Job: the inner half of a walking robot's left thigh. A turning eccentric swings it 12° each way about the hip.

Datum: the hip axis and the leg's middle plane.
- Hip pin: 3 mm, turning in your part.
- Knee pin: 3 × 18 mm, 41 mm below the hip, centred on the middle plane and shut in by the two thigh halves. The shin fills 5.8 mm to each side there.
- Eccentric: 12 mm disc, 4 mm throw, from 7.4 to 4.5 mm inward of the middle plane. Its shaft is 18.5 ahead of the hip and 5 above. At mid-swing the knee stands 7.6° forward of plumb.
- Pelvis wall: 8.0 inward, down to 4 below the hip.
- Hip plate: fixed to the pelvis, it covers the hip from outside. Its 7 mm boss round the hip pin ends 4.5 inward.
- Outer thigh half: meets yours 2.4 outward of the middle plane.
- Knee rod: at 20 to 31 below the hip it passes 20 to 10 ahead of the line from hip to knee, within 4.5 of the middle plane.
- Leg armour: pushes on inward pegs, 3.8 mm at 8 ahead and 20 below, 3.2 mm at 2 behind and 30.5 below.

The eccentric presses with 52 N at mid-swing, with more near the ends if the foot is held. 5,000 a year.

The part is a 3 mm plate with a fork, moulded in ABS and parted at the face toward the pelvis. The plate lies from 7.7 to 4.7 mm inward, between the pelvis wall and the knee rod.

The fork's slot is 12.1 mm wide and points 7.5° above the square to the thigh. That sets the 7.6° lean at mid-swing. The tines widen toward their root. At mid-swing the worst section is 10.2 mm from the force and 6.25 mm deep: 52 × 10.2/(3 × 6.25²/6) = 27 MPa, against about 42 for ABS. Near the ends of the swing it is more: to be tested.

At the knee the plate is relieved to leave 6 mm for the shin, and a boss outside it holds a blind seat for the pin. The pin needs no clip once the halves are joined.

A ribbed block in front of the knee rod and a post behind it reach across to the outer half. Both take screws. A spigot on the post and a small dowel on the block locate the joint. The armour's pegs are moulded on.

CAD program (FreeCAD, mm):

```python
"""Left inner thigh. X backward and Y up from the hip axis, with the thigh upright; Z outward from the leg's middle plane."""

import math
import FreeCAD as App
import Part
from FreeCAD import Vector

WALL = 1.6
DRAFT = 1.0
FINE_DRAFT = 0.6  # posts, seats and bores
PILOT_D = 1.6  # for a 2 mm tapping screw
BOSS_D = 4.4
SPIGOT = (3.5, 1.2)  # round a screw, it locates one moulding on the next: diameter and height
PIN_D = 3  # steel pins at the leg pivots
PIN_RUN = 3.1
PIN_SLIP = 3.06  # for an ISO 2338 pin that is shut in at both ends
THIGH = 41
CRANK_FROM_HIP = (-18.5, 5)
THROW = 4  # swings the thigh 12 degrees each way
ECCENTRIC_D = 12
FORK_ANGLE = 172.5  # of the slot in the thigh, from +X
THIGH_HALF = 7.7
THIGH_PLATE = 3
CHEEK_IN = 6  # inside of the thigh at the knee
HIP_D = 14
KNEE_D = 14
KNEE_PIN_ROOM = 18.8  # for an ISO 2338 pin of 17.5 to 18.5
KNEE_BOSS = (11.6, 12.2)
FORK_REACH = 24.2
FORK_HALF = 9.1
FORK_ROOT = (14, 12)  # where its tines are widest
THIGH_BLOCK = (-24.2, -20.2, -30.5, -20)
THIGH_WING = ((0, -11), (-8, -14), (THIGH_BLOCK[0] + 1, THIGH_BLOCK[3]), (THIGH_BLOCK[0] + 1, THIGH_BLOCK[2]), (-13, THIGH_BLOCK[2]), (-5, -37), (0, -37))
THIGH_RIBS = (0.6, 3.4)  # from each end of the block
THIGH_RAIL = 5.6
THIGH_SEAM = 2.4
THIGH_DOWEL = (1.6, 2, (-22.2, -21.9))  # diameter, length and place
INNER_PEGS = ((3.8, 3, -14.4, (-8, -20)), (3.2, 2.2, -12, (2, -30.5)))  # for the armour: diameters at root and tip, tip, place
INNER_BOSS_OUT = -14.2
THIGH_SCREWS = ((-22.2, -25.3), (1, -25.7))

Z_AXIS = Vector(0, 0, 1)


def polar(radius, angle):
    angle = math.radians(angle)
    return Vector(radius * math.cos(angle), radius * math.sin(angle), 0)


def bearing(way):
    return math.degrees(math.atan2(way.y, way.x))


def outline(*corners):
    """A polygon; a third number rounds that corner."""
    points = [Vector(c[0], c[1], 0) for c in corners]
    bends = []
    for i, corner in enumerate(corners):
        at = points[i]
        radius = corner[2] if len(corner) > 2 else 0
        if not radius:
            bends.append((at, None, at))
            continue
        before = (points[i - 1] - at).normalize()
        after = (points[(i + 1) % len(points)] - at).normalize()
        half = before.getAngle(after) / 2
        middle = (before + after).normalize()
        run = radius / math.tan(half)
        bends.append((at + before * run, at + middle * (radius / math.sin(half) - radius), at + after * run))
    edges = []
    for i, (start, middle, end) in enumerate(bends):
        edges.append(Part.LineSegment(bends[i - 1][2], start).toShape())
        if middle is not None:
            edges.append(Part.Arc(start, middle, end).toShape())
    return Part.Face(Part.Wire(edges))


def strap(a, a_d, b, b_d):
    """Two round ends and their tangents."""
    way, lean = bearing(b - a), math.degrees(math.acos((a_d - b_d) / 2 / (b - a).Length))
    first = [a + polar(a_d / 2, way + t) for t in (lean, 180, -lean)]
    second = [b + polar(b_d / 2, way + t) for t in (-lean, 0, lean)]
    return Part.Face(Part.Wire([
        Part.Arc(*first).toShape(),
        Part.LineSegment(first[2], second[0]).toShape(),
        Part.Arc(*second).toShape(),
        Part.LineSegment(second[2], first[0]).toShape(),
    ]))


def extruded(face, start, end):
    return face.translated(Vector(0, 0, start)).extrude(Vector(0, 0, end - start))


def block(x0, x1, y0, y1, start, end, taper):
    """Rises from start to end, narrowing by the taper on all four sides."""
    d = (end - start) * math.tan(math.radians(taper))
    wedge = Part.makeWedge(x0, start, -y1, -y1 + d, x0 + d, x1, end, -y0, -y0 - d, x1 - d)
    return wedge.rotated(Vector(0, 0, 0), Vector(1, 0, 0), 90)


def cylinder(d, start, end, at):
    return Part.makeCylinder(d / 2, abs(end - start), Vector(at[0], at[1], start), Vector(0, 0, end - start))


def cone(root_d, tip_d, root, tip, at):
    return Part.makeCone(root_d / 2, tip_d / 2, abs(tip - root), Vector(at[0], at[1], root), Vector(0, 0, tip - root))


def tapered(d, start, end, taper, at):
    """A round solid, d across at its start and narrowing by the taper."""
    return cone(d, d - 2 * abs(end - start) * math.tan(math.radians(taper)), start, end, at)


def post(d, root, tip, at):
    """Round boss, d across at the tip."""
    return tapered(d, tip, root, -FINE_DRAFT, at)


def cored(d, mouth, floor, at):
    """Hole with draft, d across at its narrow end."""
    return tapered(d, floor, mouth, -FINE_DRAFT, at)


def lead_in(d, mouth, inward, at, size=0.3):
    """Chamfers the mouth of a bore that runs toward inward (1 or -1)."""
    return tapered(d + 2 * size, mouth, mouth + inward * (size + 0.1), 45, at)


def stud(d, root, tip, at):
    """With a chamfer at its tip."""
    neck = tip - math.copysign(0.4, tip - root)
    return [cylinder(d, root, neck, at), tapered(d, neck, tip, 45, at)]


KNEE_AT = Vector(0, -THIGH, 0)


def thigh_spacers():
    """The ribbed front block with its rail, and the middle post, from one plate to the seam."""
    front, back, bottom, top = THIGH_BLOCK
    solids = [block(front, back, bottom, top, -THIGH_HALF, THIGH_SEAM, FINE_DRAFT)]
    for step in THIGH_RIBS:
        for y in (top - step, bottom + step):
            solids.append(block(front - 1.1, front + 1, y - 0.6, y + 0.6, -THIGH_HALF, THIGH_SEAM, FINE_DRAFT))
    solids.append(block(front - 1.1, front + 1, bottom, top, -THIGH_HALF, -THIGH_RAIL, FINE_DRAFT))
    solids.append(post(BOSS_D, -(THIGH_HALF - 1), THIGH_SEAM, THIGH_SCREWS[1]))
    return solids


def knee_boss(part, end):
    """A round wall, and in it the blind seat of the knee pin."""
    part = part.fuse(tapered(KNEE_BOSS[0], -THIGH_HALF, end, 3, KNEE_AT))
    part = part.cut(tapered(KNEE_BOSS[0] - 2 * WALL, end, -(THIGH_HALF + 0.3), DRAFT, KNEE_AT))
    part = part.fuse(post(PIN_D + 2.6, -THIGH_HALF, -(KNEE_PIN_ROOM / 2 + 1.2), KNEE_AT))
    part = part.cut(cylinder(PIN_SLIP, -CHEEK_IN, -KNEE_PIN_ROOM / 2, KNEE_AT))
    return part.cut(lead_in(PIN_SLIP, -CHEEK_IN, -1, KNEE_AT))


out, inside, (root, root_half), (dowel_d, dowel_l, dowel_at) = -THIGH_HALF, THIGH_PLATE - THIGH_HALF, FORK_ROOT, THIGH_DOWEL
hip_at = Vector(0, 0, 0)
near = math.hypot(*CRANK_FROM_HIP) - THROW - 0.3
fork = outline((0, -6), (root - 3, -root_half, 6), (root + 1, -root_half, 6), (FORK_REACH, -FORK_HALF, 1.2), (FORK_REACH, FORK_HALF, 1.2), (root + 1, root_half, 6), (root - 3, root_half, 6), (0, 6))
fork = fork.rotated(hip_at, Z_AXIS, FORK_ANGLE)
slot = strap(Vector(near, 0, 0), ECCENTRIC_D + 0.1, Vector(2 * FORK_REACH, 0, 0), ECCENTRIC_D + 0.1)
slot = slot.rotated(hip_at, Z_AXIS, FORK_ANGLE)

plate = extruded(strap(hip_at, HIP_D - 1, KNEE_AT, KNEE_D), out, inside)
plate = plate.fuse([extruded(fork, out, inside), extruded(outline(*THIGH_WING), out, inside)])
plate = plate.cut(extruded(slot, out - 1, inside + 1)).removeSplitter()

# lead-in for the eccentric
wide = (ECCENTRIC_D + 0.1) / 2 + 0.3
narrow = wide - 0.4
round_end = Part.makeCone(wide, narrow, 0.4, Vector(near, 0, out), Z_AXIS, 180)
round_end = round_end.rotated(Vector(near, 0, 0), Z_AXIS, 90)
section = Part.Face(Part.makePolygon([
    Vector(near, -wide, out),
    Vector(near, wide, out),
    Vector(near, narrow, out + 0.4),
    Vector(near, -narrow, out + 0.4),
    Vector(near, -wide, out),
]))
straight = section.extrude(Vector(2 * FORK_REACH - near, 0, 0))
plate = plate.cut(round_end.fuse(straight).rotated(hip_at, Z_AXIS, FORK_ANGLE))

knee_relief = Part.makeBox(40, 18, CHEEK_IN, Vector(-20, -THIGH - 10, -CHEEK_IN))
plate = plate.cut(knee_relief)
plate = plate.fuse(thigh_spacers()).removeSplitter()
plate = knee_boss(plate, INNER_BOSS_OUT)

details = [cylinder(SPIGOT[0], THIGH_SEAM, THIGH_SEAM + SPIGOT[1], THIGH_SCREWS[1])]
details += stud(dowel_d, THIGH_SEAM, THIGH_SEAM + dowel_l, dowel_at)
for root_d, tip_d, tip, at in INNER_PEGS:
    details.append(cone(root_d, tip_d, out, tip, at))
plate = plate.fuse(details)

for at in THIGH_SCREWS:
    plate = plate.cut(cored(PILOT_D, THIGH_SEAM + SPIGOT[1], -CHEEK_IN, at))
plate = plate.cut(cylinder(PIN_RUN, out, inside, hip_at))
plate = plate.cut(lead_in(PIN_RUN, out, 1, hip_at))

result = plate.removeSplitter()
Part.show(result)
```
